- Sacrificial energy absorber for the overrun stop of a robot's base axis; replaced after each hit.
- Has to absorb about 4.7 kJ within 52 mm of travel. The parts around it bear 100 kN.
- One end sits in a 30 mm bore, 4 mm deep, in a sliding steel block. The other meets a flat iron wall square on.
- It lies in a channel 46.5 mm wide, with its axis 21 mm above the floor and 21.5 mm under the roof. It must still fit there once shortened.
- It must stay in its bore when the block is knocked about.
- Two per robot, so 2,000 a year, plus spares.
- Air at 45 °C, scale and water spray.

4.7 kJ over 52 mm asks for a steady 90 kN, just under what the neighbours bear. A tube that folds in rings gives a far steadier force than a solid stop. It needs soft, ductile steel, so it is turned from normalised S235 seamless tube and blackened.

The size is 30 mm outside and 24 mm inside. That is 254 mm² of wall, which starts to yield at 254 × 235 = 60 kN and folds at an estimated 90 kN. The force comes from a formula and must be confirmed in a crush test. It is also a mean: the force rises above it as each ring starts to fold, and a peak only 11% higher passes the 100 kN that the neighbours bear. The tube as drawn must be expected to pass it: between its peaks the force of a folding tube drops well below the mean, and the peaks commonly stand a quarter or more above it, here at 90 × 1.25 = 113 kN or more. A softer or thinner tube would have lower peaks, but would not take 4.7 kJ within 52 mm. So the tube misses the limit of 100 kN, and the parts around it must be strengthened to bear 130 kN before it is used. S235 may have anything from 360 to 510 MPa of tensile strength, so one batch can fold far harder than the next. Samples of each batch must therefore be crushed before it is used, and it is fit for use only if they take 4.7 kJ within 52 mm and never pass 130 kN.

The tube is 84 mm long, 80 of it free. After 52 mm of folding, 28 mm is left for the packed rings. They swell to an estimated 40 mm across, and the channel has room for 42, twice the 21 mm under the axis. At the end wall it has less, as the channel's upright corners are rounded to 8 mm and leave 46.5 − 16 = 30.5 mm of flat wall, so a ring that folds there can wedge in them. That is tight, so the samples must be crushed in a channel of the same size, with the same corners, and must not jam in it. At under three diameters long it should fold rather than bow sideways. The outside is 0.06 mm over the bore, so it presses in and stays there. Small lead-ins at the ends help it enter.

The model, in CadQuery:

```python
"""Crush tube."""

import cadquery as cq

LEAD_IN = 0.5
CRUSH_D = 30
CRUSH_SEAT = 4


def make_crush_tube():
    return (
        cq.Workplane("XY", origin=(0, 0, -CRUSH_SEAT))
        .circle((CRUSH_D + 0.06) / 2)
        .circle(24 / 2)
        .extrude(80 + CRUSH_SEAT)
        .faces("|Z")
        .edges()
        .chamfer(LEAD_IN)
    )


result = make_crush_tube()
```
